Keep a 14 kg battery in its tray when the vehicle hits a floor joint, yet let one person free it from above. Heights are from the bay floor's upper face; x and y are from the battery's centre.

- Battery: 260 wide (x), 160 long, from height 2 to 217. Two handles on top start at y = ±41.
- A 10 mm sponge pad goes between battery and strap, to be squeezed to 7 mm.
- The tray under the battery is 2 mm thick and reaches out to x = ±154, so the strap's feet stand on it. M4 threads in the bay floor lie at x = ±146, y = ±18, under 5 mm holes in the tray.
- The opening above is 310 mm wide.
- Allow a net upward jolt of 2 g.
- 150 a year.

At 2 g the battery lifts with 14 × 9.81 × 2 = 275 N. One hoop over its middle, between the handles, holds that and comes off with four screws.

I laser-cut a 60 mm wide strip of 3 mm S235 and fold it four times. The width leaves 11 mm to each handle. The top spans 262 mm inside, 1 mm clear of the battery each side, and its underside is 7 mm above the battery, which squeezes the pad as asked. Spread over that span, 275 N gives 275 × 0.262 / 8 = 9 N m on 90 mm³, or 100 MPa, less than half the yield point. A 2 mm strip would reach 225 MPa.

The feet turn outward to x = ±154, so all four screws are reached from above and the strap still passes the 310 mm opening. The holes are 5 mm for M4, to take up folding error.

CAD program (FreeCAD, mm):

```python
"""Battery strap. Here z is measured from the ground; the bay floor's upper face is at z = 34."""

import FreeCAD as App
import Part
from FreeCAD import Vector

CLEAR = {3: 3.4, 4: 4.5, 5: 5.5, 6: 6.6, 8: 9, 10: 11}  # ISO 273 medium
THIN = 2
COVER_T = 3
FRAME_T = 4
SKIRT_Z = 30
BAY_FLOOR = SKIRT_Z + FRAME_T
BATTERY_SIZE = (260, 160, 215)
STRAP_X = 146
STRAP_W = 60
STRAP_PITCH = 36
BATTERY_Z = BAY_FLOOR + THIN
BATTERY_TOP = BATTERY_Z + BATTERY_SIZE[2]
PAD_T = 7  # the 10 mm sponge pad under the strap, as squeezed
STRAP_LEG = BATTERY_SIZE[0] / 2 + 1 + COVER_T
STRAP_TOP = BATTERY_TOP + PAD_T + COVER_T
STRAP_FOLD = [(s * x, z) for s in (1, -1) for x, z in [(STRAP_X + 8, BATTERY_Z + COVER_T), (STRAP_LEG, BATTERY_Z + COVER_T), (STRAP_LEG, STRAP_TOP)][::s]]
SIGNS = (1, -1)


def corners(size, x=0, y=0):
    return [(x + sx * size[0] / 2, y + sy * size[1] / 2) for sx in SIGNS for sy in SIGNS]


def inset(path, t):
    """The line that runs t to the left of path."""
    ways = [(b - a).normalize() for a, b in zip(path, path[1:])]
    left = [Vector(-w.z, 0, w.x) for w in ways]
    return [p + (a + b) * (t / (1 + a.dot(b))) for p, a, b in zip(path, [left[0], *left], [*left, left[-1]])]


def folded(path, t):
    """Section of a sheet with square bends: path is one face, and the metal lies to its left."""
    other = inset(path, t)
    radii = [0]
    other_radii = [0]
    for a, b, c in zip(path, path[1:], path[2:]):
        turns_left = (b - a).cross(c - b).y < 0
        radii.append(2 * t if turns_left else t)
        other_radii.append(t if turns_left else 2 * t)
    radii.append(0)
    other_radii.append(0)

    outline = list(zip(path, radii)) + list(zip(other, other_radii))[::-1]
    edges = []
    last = outline[-1][0]
    for i, (point, radius) in enumerate(outline):
        if radius == 0:
            edges.append(Part.LineSegment(last, point).toShape())
            last = point
            continue
        before = (outline[i - 1][0] - point).normalize()
        after = (outline[i + 1][0] - point).normalize()
        start = point + before * radius
        end = point + after * radius
        middle = point + (before + after) * (radius * (1 - 0.5 ** 0.5))
        edges.append(Part.LineSegment(last, start).toShape())
        edges.append(Part.Arc(start, middle, end).toShape())
        last = end
    return Part.Face(Part.Wire(edges))


def holes(points, z, d, depth):
    """Holes that start at the points at height z and run down."""
    return [Part.makeCylinder(d / 2, depth, Vector(x, y, z - depth)) for x, y in points]


section = folded([Vector(x, -STRAP_W / 2, z) for x, z in STRAP_FOLD], COVER_T)
part = section.extrude(Vector(0, STRAP_W, 0))
part = part.cut(holes(corners((2 * STRAP_X, STRAP_PITCH)), BATTERY_Z + COVER_T, CLEAR[4] + 0.5, COVER_T))

result = part
Part.show(result)
```
